The rotor of a flooded thruster motor needs a shaft to guide it and to take thrust in one direction, up to 50 N; the drive torque doesn't pass through it. Take the top of the rotor's boss as zero. Below it the rotor has a 4 H7 bore, 7.4 mm deep, and the propeller's hub closes the far end. Above it are two flanged polymer bushes of 5 mm bore, 5 mm long, whose outer faces lie at 0.1 and 32.1 mm. A shaft collar of 5 mm bore sits from 32.2 to 38.2 mm. It turns at 3,000 rpm in sea water, which is the only lubricant. Make 1,600 a year.

Sea water and polymer bushes call for a smooth, corrosion-resistant journal, so the shaft is 316 stainless, turned and then ground.

The journal is 4.96 mm, which gives 0.04 mm of play in the bushes for a film of water. It is 38.6 mm long and ends 0.4 mm beyond the collar, with a 0.4 mm chamfer so that bushes and collar slip on.

The lower end is a 4.02 mm press seat, 7 mm long. In the H7 bore that is 8 to 20 µm of interference on its plain pilot, and a straight knurl 3 mm long behind the pilot adds grip. When thrust pulls the rotor away from the bushes, the collar holds the shaft and this seat holds the rotor, so it has to carry the 50 N.

The step between the two diameters lands on the rotor's boss and sets the depth of the press. The seat stops 0.4 mm short of the rotor's far face, so it can't push on the propeller's hub. A slim taper at its end starts it straight.

The model, in CadQuery:

```python
"""Shaft. Z runs from the rotor toward the collar; the top of the rotor's boss, the brief's zero, lies at z = 0.9.
The seat's straight knurl, from z = -2.6 to 0.4, isn't modelled."""

import cadquery as cq

ROTOR_Z = (-6.5, -3.5, -1, 0.9)
SHAFT = (4.96, 4.02, 39.5)  # journal, press seat, top

journal, seat, top = SHAFT
low, shoulder = ROTOR_Z[0] + 0.4, ROTOR_Z[3]

result = (
    cq.Workplane("XZ")
    .polyline([(0, low), (seat / 2 - 0.3, low), (seat / 2, low + 0.6), (seat / 2, shoulder), (journal / 2, shoulder),
               (journal / 2, top - 0.4), (journal / 2 - 0.4, top), (0, top)])
    .close()
    .revolve(360, (0, 0, 0), (0, 1, 0))
)
```
